A 3 kW motor running at 1420 rpm drives the worm of a band saw through one cogged V-belt, XPA 1140, and this pulley on the motor's shaft must turn the worm at about 455, 760, 1133 or 1365 rpm, as the operator moves the belt by hand. Measured outward from the shaft's shoulder, the 28 mm shaft is 60 mm long, with an 8 x 7 x 40 mm key from 15 to 55 mm and an M10 thread in its end; the worm's pulley, at 290 mm centres, has SPA grooves of 256, 228, 198 and 182 mm pitch diameter at 21.5, 40.5, 59.5 and 78.5 mm. The motor gives 20.2 N m, the belt guard leaves a diameter of 195 mm from 2 to 93 mm out but only a 56 mm slot from 0 to 2 mm, and 200 pulleys are needed a year.

Each step follows from its partner on the worm: 256 x 455 / 1420 = 82 mm, then 122, 158 and 175 mm. At 290 mm centres these pairs need belt lengths within 4 mm of each other, so one belt serves all four.

The smallest step sits next to the motor. Its belt pull is the highest, 20.2 / 0.041 = 493 N, and there it acts only 21.5 mm from the shaft's shoulder. This step's groove has 34 degrees, and the other three have 38. An SPA groove of up to 118 mm pitch diameter needs the 34: at 38 the tightly bent belt would bear only on the lower edges of its flanks, slip and wear. All four grooves are 11 mm wide at their pitch diameter.

Cast iron suits a rim speed of 13 m/s, and sand casting forms the steps and the hollow end before turning. The bore is broached for the key and the pulley is balanced. A 50 mm neck passes the guard's slot with 3 mm to spare on each side. The hub is 62 mm long, 2 mm more than the shaft, so a washer under the end screw clamps the pulley and not the shaft. The 30 mm deep hollow saves iron and still leaves about 12 mm under the third groove.

The part in OpenSCAD (millimetres):

```openscad
// Motor pulley. Z points outward along the shaft; z = 0 is the smallest step's
// inner face, 12 mm out from the shaft's shoulder.

$fn = 180;

ALLOWANCE = 3;
BLEND = 4;
MOTOR_SHAFT_D = 28;
MOTOR_STEPS = [82, 122, 158, 175];
STEP_W = 19;
PULLEY_Z = 12;
// SPA grooves, from their pitch circle
VEE_FLOOR = -11;
VEE_RIM = 2.75;
PULLEY_HUB_D = 56;
WASHER_Z = 50;
// DIN 6885: width, and depth in the hub
KEY_W = 8;
KEY_DEEP = 3.3;

neck = PULLEY_HUB_D / 2 - ALLOWANCE;
top = len(MOTOR_STEPS) * STEP_W;
eps = 0.01;

// The arc that rounds corner p between its neighbours a and b.
function rounded(a, p, b, radius, steps = 24) =
    let (
        u = (a - p) / norm(a - p),
        v = (b - p) / norm(b - p),
        half = acos(u * v) / 2,
        centre = p + (u + v) / norm(u + v) * radius / sin(half),
        start = p + u * radius / tan(half) - centre,
        from = atan2(start[1], start[0]),
        sweep = -sign(cross(u, v)) * (180 - 2 * half)
    )
    [for (i = [0 : steps])
        let (angle = from + sweep * i / steps)
        centre + radius * [cos(angle), sin(angle)]];

// Half the width of an SPA groove, 11 wide at its pitch radius r:
// 34 degrees up to a pitch diameter of 118, 38 degrees above.
function vee_half(r, offset) = 5.5 + offset * tan(r <= 118 / 2 ? 17 : 19);

// A section between the flanks of a groove.
function vee(r, z, inner, outer) = [
    [r + outer, z - vee_half(r, outer)],
    [r + inner, z - vee_half(r, inner)],
    [r + inner, z + vee_half(r, inner)],
    [r + outer, z + vee_half(r, outer)]
];

module bore(d, zs) {
    translate([0, 0, zs[0]])
        cylinder(d = d, h = zs[1] - zs[0]);
}

module keyway(d, zs) {
    translate([0, -KEY_W / 2, zs[0]])
        cube([d / 2 + KEY_DEEP, KEY_W, zs[1] - zs[0]]);
}

// Steps with their grooves, on the neck.
module pulley_steps(steps) {
    rotate_extrude()
        polygon([
            [0, -PULLEY_Z],
            [neck, -PULLEY_Z],
            [neck, 0],
            for (k = [0 : len(steps) - 1])
                let (r = steps[k] / 2)
                each [
                    [r + VEE_RIM, k * STEP_W],
                    each vee(r, (k + 0.5) * STEP_W, VEE_FLOOR, VEE_RIM),
                    [r + VEE_RIM, (k + 1) * STEP_W]
                ],
            [0, top]
        ]);
}

// The hollow in a cast pulley's outer end, round the washer's boss.
module pulley_dish(r) {
    hub = PULLEY_HUB_D / 2;
    floor_z = WASHER_Z - BLEND;
    rim = [r + 3, top + ALLOWANCE];
    outer = [r, floor_z];
    inner = [hub + 0.5, floor_z];
    boss = [hub, WASHER_Z + ALLOWANCE];

    rotate_extrude()
        polygon([
            rim,
            each rounded(rim, outer, inner, BLEND),
            each rounded(outer, inner, boss, 3),
            boss,
            [0, WASHER_Z + ALLOWANCE],
            [0, top + ALLOWANCE]
        ]);
}

difference() {
    pulley_steps(MOTOR_STEPS);
    pulley_dish(56);
    // Washer seat
    bore(PULLEY_HUB_D + 10, [WASHER_Z, top + eps]);
    bore(MOTOR_SHAFT_D, [-PULLEY_Z - eps, top + eps]);
    keyway(MOTOR_SHAFT_D, [-PULLEY_Z - eps, top + eps]);
}
```
